In a drone's battery pack, three cells stand in a row and work in parallel. This conductor collects their current at one end of the pack and brings it to the protection board. Datum: the centre of the middle cell's end face.

- Cell centres at −22, 0 and +22 mm; each contact is flat, 8 mm in diameter at the pack's positive end and larger at its negative end.
- An insulating ring surrounds each positive contact, 10 mm inside and 18 mm outside.
- The board stands upright, parallel to the cells. Its outer face is 36 mm from the datum along the row, and its top edge 2 mm below the cell ends.
- The joint to the board is soldered, the joints to the cells are welded.
- Current: 12 A in hover, 30 A with a payload, 90 A for short peaks.
- Foam presses on it from above.

300 a year.

All three cells' current meets between the last cell and the board, so that short stretch sets the section. Copper 9 mm wide and 0.3 mm thick gives 2.7 mm². Over the 14 mm from cell to board the resistance is about 0.09 milliohm: 0.08 W at 30 A and 0.7 W in a 90 A peak. At 0.3 mm the strip is also thin enough for laser spot welds to the cells.

The body is a plain 50 × 9 mm strip, reaching 3 mm past the outer cell centres. It is wider than the 8 mm contacts, and the rings insulate the positive cell ends beside them.

The tab keeps the full 9 mm width, since narrowing it would put the resistance where the current is greatest. It bends down at right angles, with a 0.5 mm inside radius, and lies flat on the board's outer face. It reaches 8 mm down, which leaves 6 mm of overlap for solder. The blank is cut on the laser and bent once.

The model, in build123d:

```python
"""End strip."""

from build123d import *

CELL_PITCH = (22, 23)
STRIP_T = 0.3
STRIP_W = 6
END_STRIP_W = 9
TAB_L = 8
TAB_BEND = 0.5
GUARD_X = 35
GUARD_T = 1
CELL_X = [k * CELL_PITCH[0] for k in (-1, 0, 1)]


def outline(points, plane=Plane.XY, inset=0):
    """A polygon; a third number rounds that corner."""
    with BuildSketch(plane) as sketch:
        Polygon(*[p[:2] for p in points], align=None)
        for p in points:
            if len(p) > 2:
                fillet(sketch.vertices().sort_by_distance((*p[:2], 0))[0], p[2])
        if inset:
            offset(amount=-inset)
    return sketch.sketch


TAB_X = GUARD_X + GUARD_T - TAB_BEND


def strip_outline(rows, width, tab_w, tab_end):
    with BuildSketch() as shape:
        with GridLocations(0, CELL_PITCH[1], 1, rows):
            RectangleRounded(2 * CELL_PITCH[0] + STRIP_W, width, 1)
        with GridLocations(CELL_PITCH[0], 0, len(CELL_X), 1):
            Rectangle(STRIP_W, max((rows - 1) * CELL_PITCH[1], 1))
        with Locations((CELL_X[-1], 0)):
            Rectangle(tab_end - CELL_X[-1], tab_w, align=(Align.MIN, Align.CENTER))
    return shape.sketch


def strip(rows, width, tab_w):
    """Copper strip over one or two rows of cells."""
    inner, outer = TAB_X + TAB_BEND, TAB_X + TAB_BEND + STRIP_T
    tab = [(CELL_X[-1], 0), (inner, 0, TAB_BEND), (inner, -TAB_L), (outer, -TAB_L), (outer, STRIP_T, TAB_BEND + STRIP_T), (CELL_X[-1], STRIP_T)]
    with BuildPart() as part:
        extrude(strip_outline(rows, width, tab_w, TAB_X), STRIP_T)
        extrude(outline(tab, Plane.XZ), tab_w / 2, both=True)
    return part.part


END_STRIP = (1, END_STRIP_W, END_STRIP_W)

result = strip(*END_STRIP)
```
